At the tail of a snow rover's drawbar, a tow pin of 66 mm turns in two flanged bronze bushes, each 20 mm long and 72 mm outside, and this part holds them. The drawbar, a box section 45 mm wide and 50 mm deep, is welded to its front side 10 degrees off square. A trailer pulls with up to 3 kN, along a line that crosses the tow pin's axis 16 mm above this part's lower end, and its upright drop pin needs the space behind, so the part must stay within 84 mm of diameter. One is needed, for use in snow at -30 °C.

The bushes need 72 mm inside and the drop pin allows 84 mm outside, so a tube of 80 mm is left with a 4 mm wall at the seats and 5 mm between them, where the bore is 70 mm. S355 welds readily to the drawbar.

The length of 70 mm covers the sloping end of the drawbar with room for a weld above and below. It also sets the bushes' middles 50 mm apart. The pull then loads the lower bush with 3,000 × 44 / 50 = 2.6 kN, which is 2.0 MPa on 66 × 20 mm of bronze.

The tube is turned and faced first. Each seat, 21 mm deep with a lead-in chamfer, is finished after welding, because the weld pulls so thin a wall out of round.

The part in CadQuery (millimetres):

```python
"""Hitch tube."""

import cadquery as cq

EDGE = 0.5  # lead-in chamfer
HITCH_D, HITCH_BORE, HITCH_SEAT = 80, 70, 72
HITCH_L = 70
HITCH_BUSH_L = 20


def turned(*points):
    """A round piece, from the (diameter, z)s of its half section."""
    return (
        cq.Workplane("XZ")
        .polyline([(d / 2, z) for d, z in points])
        .close()
        .revolve(360, (0, 0), (0, 1))
    )


def make_hitch_tube():
    end = [
        (HITCH_BORE, HITCH_BUSH_L + 1),
        (HITCH_SEAT, HITCH_BUSH_L + 1),
        (HITCH_SEAT, EDGE),
        (HITCH_SEAT + 2 * EDGE, 0),
        (HITCH_D, 0),
    ]
    return turned(*end, *[(d, HITCH_L - z) for d, z in end[::-1]])


result = make_hitch_tube()
```
